- Houses a duct crawler's electronics on its rear deck, to IP54.
- Datum: centre of the underside; x right, y forward.
- Deck below: x ±57, with M3 threads at x ±53, y 1 and 14, and a 17 mm cable hole at (39, 0).
- Board: 112 × 35 × 1.6, centred at x −22, M3 holes 104 × 27 apart. Its plugs stand 9.8 high; solder tails stick out below.
- Lid: M3 corner screws at (±85.5, ±17.5), a sponge seal and a 2 mm recess.
- M10 × 1 cable gland pointing down at (74, −12), beside the deck.
- Two M10 × 0.75 sockets facing forward at x 52 and 68, 13 up.
- Braking resistor, 18 W in bursts, at (63, 8); M3 bonding screw at (−72, −4).
- Tyres turn 4.6 below, beyond x ±85. With the camera lift down, the guard on its cable passes 42 above the rim.
- 20 N may rest on the lid.
- 40 a year.

Fine threads and a hot resistor settle the construction. Thin folded sheet would hold barely a turn or two of M10 and would need sealed corners. Milled from 6061 bar, the box has no seams, and its floor draws heat from the resistor.

It is 180 × 44 × 22. The 3.5 mm walls give the M10 × 0.75 sockets over four turns; the 4 mm floor gives the gland four. The ends overhang the deck, so the gland can point straight down.

Four lugs lift the board 4 mm. That clears its solder tails and the 1.65 mm heads of the deck screws beneath it. The lug threads are blind, with 1.3 mm left under the full bore and 0.55 mm under the drill's point, so they can't leak. The threads for the resistor and the bonding screw run through the floor outside the deck, so those two screws need threadlocker to seal them. Plug tops come to 4 + 4 + 1.6 + 9.8 = 19.4, and the lid's recess gives the cables another 2 mm above the rim.

The corners stay solid for the lid screws, and the inner wall runs round them.

CAD program (CadQuery, mm):

```python
"""Control box."""

import cadquery as cq

PLATE = 7.94
PITCH = {2: 0.4, 2.5: 0.45, 3: 0.5, 4: 0.7, 5: 0.8, 6: 1.0, 8: 1.25, 10: 0.75}  # ISO metric coarse; M10 is the fine thread of panel sockets
CORE = {2: 1.6, 2.5: 2.05, 3: 2.5, 4: 3.3, 5: 4.2, 6: 5.0, 8: 6.8, 10: 9.3}
CLEAR = {2: 2.2, 2.5: 2.9, 3: 3.4, 4: 4.5, 5: 5.5, 6: 6.6}
BODY_X = 57
WALL_X = BODY_X - PLATE / 2
BOX_L, BOX_W, BOX_H, BOX_Y, BOX_R = 180, 44, 22, -32, 3
BOX_WALL, BOX_FLOOR, LID_SCREW_IN = 3.5, 4, 4.5
BOX_SCREW_YS = (-31, -18)
FEED_X, FEED_Y, FEED_D = 39, BOX_Y, 17  # the feed lead's plug passes it
GLAND_X = 74
GLAND_Y = -44
GLAND_THREAD = 10
RESISTOR_X = 63
RESISTOR_Y = -24
BOND_X = -72
BOND_Y = -36
LAMP_SOCKET_XS = (52, 68)
LAMP_SOCKET_H = 13
LAMP_SOCKET_THREAD = 10
BOARD_L = 112
BOARD_W = 35
BOARD_X = -22
BOARD_HOLE_IN = 4
LUG_H = 4
LUG_W = 7
SIDES = (-1, 1)
BOX_SCREWS = [(s * WALL_X, y) for s in SIDES for y in BOX_SCREW_YS]
LID_SCREWS = [(u * (BOX_L / 2 - LID_SCREW_IN), v * (BOX_W / 2 - LID_SCREW_IN)) for u in SIDES for v in SIDES]
BOARD_HOLES = [(u * (BOARD_L / 2 - BOARD_HOLE_IN), v * (BOARD_W / 2 - BOARD_HOLE_IN)) for u in SIDES for v in SIDES]


def tapped(body, z, points, size, depth):
    """A blind thread, with three pitches of drilled hole under it."""
    return (
        body.copyWorkplane(cq.Workplane("XY", origin=(0, 0, z)))
        .pushPoints(points)
        .hole(size, depth)
        .pushPoints(points)
        .hole(CORE[size], depth + 3 * PITCH[size])
    )


def outline(corners):
    """A face through corners (u, v, radius)."""
    face = cq.Sketch().polygon([c[:2] for c in corners + corners[:1]])
    for u, v, r in corners:
        face = face.reset().vertices(cq.selectors.NearestToPointSelector((u, v, 0))).fillet(r)
    return face.reset()


def box_room():
    x, y, boss = BOX_L / 2 - BOX_WALL, BOX_W / 2 - BOX_WALL, 2 * LID_SCREW_IN - BOX_WALL + 1
    corner = [(x, y - boss, 3.3), (x - boss, y - boss, 3), (x - boss, y, 3.3)]
    half = [(u, -v, r) for u, v, r in corner[::-1]] + corner
    return outline(half + [(-u, -v, r) for u, v, r in half])


def box_well():
    """The room under the board, between its four lugs."""
    x, y, boss = BOX_L / 2 - BOX_WALL, BOX_W / 2 - BOX_WALL, 2 * LID_SCREW_IN - BOX_WALL + 1
    reach, tip = BOARD_L / 2 - BOARD_HOLE_IN, BOARD_W / 2 - BOARD_HOLE_IN - LUG_W / 2
    left, a, b = BOARD_X - reach + LUG_W / 2, BOARD_X + reach - LUG_W / 2, BOARD_X + reach + LUG_W / 2
    half = [(x, y - boss, 3.3), (x - boss, y - boss, 3), (x - boss, y, 3.3), (b, y, 3.3), (b, tip, 3), (a, tip, 3), (a, y, 3.3), (left, y, 3.3), (left, tip, 3), (-x, tip, 3.3)]
    return outline(half + [(u, -v, c) for u, v, c in half[::-1]])


room = cq.Workplane("XY", origin=(0, 0, BOX_FLOOR + LUG_H)).placeSketch(box_room()).extrude(BOX_H)
well = cq.Workplane("XY", origin=(0, 0, BOX_FLOOR)).placeSketch(box_well()).extrude(LUG_H)

body = (
    cq.Workplane("XY")
    .box(BOX_L, BOX_W, BOX_H, centered=(True, True, False))
    .edges("|Z")
    .fillet(BOX_R)
    .cut(room)
    .cut(well)
)
body = tapped(body, BOX_FLOOR + LUG_H, [(BOARD_X + x, y) for x, y in BOARD_HOLES], 3, 5.2)
body = tapped(body, BOX_H, LID_SCREWS, 3, 7.5)
for d, places in ((CLEAR[3], BOX_SCREWS), (FEED_D, [(FEED_X, FEED_Y)]), (GLAND_THREAD, [(GLAND_X, GLAND_Y)]), (3, [(RESISTOR_X, RESISTOR_Y), (BOND_X, BOND_Y)])):
    body = (
        body.copyWorkplane(cq.Workplane("XY", origin=(0, 0, BOX_FLOOR)))
        .pushPoints([(x, y - BOX_Y) for x, y in places])
        .hole(d, BOX_FLOOR)
    )
body = (
    body.copyWorkplane(cq.Workplane("XZ", origin=(0, BOX_W / 2 - BOX_WALL, 0)))
    .pushPoints([(x, LAMP_SOCKET_H) for x in LAMP_SOCKET_XS])
    .hole(LAMP_SOCKET_THREAD, BOX_WALL)
)

result = body
```
